Nine joints of a robot each turn on a shaft like this, so nine are needed a year; it takes up to 10 N m from a gear wheel to the moving link. Along the axis from the housing's outer face, outward positive, the link lies at +6 mm with a 6 mm pilot hole, two 3 mm dowel holes and up to six screw holes, all on a 20 mm circle; a 15 x 24 x 5 bearing sits from -1 to -6 behind a 21.5 mm opening, the wheel's 15 mm bore runs from -6 to -13 with a 3 mm cross hole at -9, an 8 x 16 x 5 bearing sits from -17 to -22, and an angle sensor with an 8 mm bore and a 0.5 mm flat from -23 to -26.5.

The cross pin is the hard spot. At 10 N m it presses on the shaft with a peak of 6 x 10,000 / (3 x 14.96²) = 89 MPa, which 7075 bears easily at about a third of steel's weight.

Horn and shaft are one turned piece, so no joint between them can slip. The 28 mm flange is 5 mm thick, with six M3 threads and two reamed dowel holes; the dowels carry the torque.

Both journals are turned in one chucking, so they run true to each other. A 17.5 mm collar stops the large bearing's inner ring and a 10 mm collar the small one's. The wheel's seat is 14.96 mm, a sliding fit.

A 5 mm bore lightens the tail. Its drill point ends 1 mm short of the cross hole, so the pin keeps its full bearing length. The flat at the end turns the sensor.

The model, in CadQuery:

```python
"""Output shaft."""

import math
import cadquery as cq

PLATE = 3
LEAD = 0.3  # lead-in on seats, pilots and journals
SLIP = 0.04  # comes off every pilot and running pin
GRIP = 0.01  # comes off the seat of every bearing (M7); half of it goes on the journal (k5)
DOWEL = 3
DOWEL_TIGHT = DOWEL - GRIP
HORN_D, HORN_PCD = 28, 20
HORN_DOWELS = [(HORN_PCD / 2, 0), (-HORN_PCD / 2, 0)]  # two of a driven horn's eight places; they carry its torque
PILOT, PILOT_H = 6, 2.5
JOURNAL, JOURNAL_FLAT = 8, 0.5  # the flat turns the potentiometer
JOURNAL_FIT = JOURNAL + GRIP / 2
COLLAR_D = 10  # behind every 8 mm journal: the stop for its bearing's inner ring
POT_T = 3.5
FLOOR_T, FRAME_H, UNIT_H = 6, 20, 23
HORN_FACE, HORN_T = 6, 5
MAIN_BORE = 15
MAIN_COLLAR = 17.5
TAIL_SEAT = FRAME_H - PLATE
WHEEL_BORE = MAIN_BORE
WHEEL_HUB = 5
WHEEL_FACE = 5.5
WHEEL_RECESS = 27, 3.5  # diameter and depth
SHAFT_BORE = 5, 14  # lightens the tail, and ends short of the cross pin
CROSS_PIN_D, CROSS_PIN_AT = 3, 9  # as long as its hub is wide; 54 MPa in the shaft at 6 N m, 89 at 10


def polar(r, angle, centre=(0, 0)):
    return centre[0] + r * math.cos(math.radians(angle)), centre[1] + r * math.sin(math.radians(angle))


def horn_holes(count=8, start=45):
    return [polar(HORN_PCD / 2, start + k * 360 / count) for k in range(count)]


def horn_screws():
    """The six places of a driven horn that its dowels leave."""
    return [p for k, p in enumerate(horn_holes(), 1) if k % 4]


def stepped(start, *lands):
    """The outline (r, z) of a turned piece from z = start up, each land as (diameter, where it ends); outer corners get a lead-in."""
    points, sizes = [], [0, *(d for d, _ in lands), 0]
    for k, (d, end) in enumerate(lands):
        r = d / 2
        points += [(max(r - LEAD, sizes[k] / 2), start), (r, start + LEAD)] if d > sizes[k] else [(r, start)]
        points += [(r, end - LEAD), (r - LEAD, end)] if d > sizes[k + 2] else [(r, end)]
        start = end
    return points


def section(outline):
    """Half the section of a round piece, closed along its axis."""
    points = [(0, outline[0][1]), *outline, (0, outline[-1][1])]
    points = [p for p, before in zip(points, [None, *points]) if p != before]
    return cq.Workplane("XZ").polyline(points).close()


def blind_bore(d, depth, start):
    """A drilled hole that runs up from z = start, with the drill's point."""
    outline = [(d / 2, start), (d / 2, start + depth), (0, start + depth + 0.3 * d)]
    return section(outline).revolve(360, (0, 0, 0), (0, 1, 0))


def flat(d, depth, start, end):
    """A flat on the +x side of a shaft."""
    return cq.Workplane("XY", origin=(d / 2 - depth, 0, start)).box(d, d, end - start, centered=(False, True, False))


SHAFT_END = -UNIT_H - POT_T - 0.5
WHEEL_AT = -FLOOR_T - WHEEL_HUB - WHEEL_FACE
SHAFT_OUTLINE = stepped(SHAFT_END, (JOURNAL_FIT, -TAIL_SEAT), (COLLAR_D, WHEEL_AT + WHEEL_RECESS[1]), (WHEEL_BORE - SLIP, -FLOOR_T), (MAIN_BORE + GRIP / 2, -1),
                        (MAIN_COLLAR, HORN_FACE - HORN_T), (HORN_D, HORN_FACE), (PILOT - SLIP, HORN_FACE + PILOT_H))

horn_face = cq.Workplane("XY", origin=(0, 0, HORN_FACE))
screw_holes = horn_face.pushPoints(horn_screws()).circle(3 / 2).extrude(-HORN_T)
dowel_holes = horn_face.pushPoints(HORN_DOWELS).circle(DOWEL_TIGHT / 2).extrude(-(HORN_FACE + 1))
cross_hole = cq.Workplane("XZ", origin=(0, 0, -CROSS_PIN_AT)).circle(CROSS_PIN_D / 2).extrude(WHEEL_BORE, both=True)

shaft = (
    section(SHAFT_OUTLINE)
    .revolve(360, (0, 0, 0), (0, 1, 0))
    .cut(screw_holes)
    .cut(dowel_holes)
    .cut(cross_hole)
    .cut(flat(JOURNAL, JOURNAL_FLAT, SHAFT_END, -UNIT_H))
    .cut(blind_bore(*SHAFT_BORE, SHAFT_END))
)

result = shaft
```
